Close the hole in the outer face of a robot's driven wheel, keep dust and mop water off the bearing behind it, and look finished.

Datum: the wheel's axis, on the flat outer face of its aluminium hub.
- The hole is 27 mm in diameter.
- A fixed axle end and the bearing lie 2 mm below the face. The wheel turns round them at up to 136 rpm, so nothing may touch them.
- A trim ring with a 58 mm inside diameter is bonded to the same face, concentric.
- No screws or threads are available in the hub here.
- Load: only kicks and scuffs. Indoor floors, wet cleaning.
- 400 a year.

With no threads in the hub, the cap is bonded, and its shape follows from that. A 52 mm disc covers the 27 mm hole and leaves a bonding face of about 1,550 mm² around it. It also leaves a 3 mm gap to the trim ring, so small errors in centring don't show as a touching edge.

A short plug of 26.96 mm centres the cap in the hole. It is 1.5 mm long: the still axle end lies 2 mm down, so 0.5 mm remains between them as the wheel turns.

The disc is 3 mm thick and solid. It is turned from aluminium bar, which needs no tool at 400 a year. The outer edges are broken by 0.5 mm. Anodising stands up to wet cleaning and gives the visible face its finish.

CAD program (CadQuery, mm):

```python
"""Hub cap."""

import cadquery as cq

BOND = 0.04  # play of bonded round seats
LEAD_IN = 0.5
DRUM_HOLE = 27
HUB_CAP_D, HUB_CAP_H, HUB_CAP_PLUG = 52, 3, 1.5

plug = (
    cq.Workplane("XY")
    .circle((DRUM_HOLE - BOND) / 2)
    .extrude(-HUB_CAP_PLUG)
    .faces("<Z")
    .edges()
    .chamfer(LEAD_IN)
)

result = (
    cq.Workplane("XY")
    .circle(HUB_CAP_D / 2)
    .extrude(HUB_CAP_H)
    .faces(">Z")
    .edges()
    .chamfer(LEAD_IN)
    .union(plug)
)
```
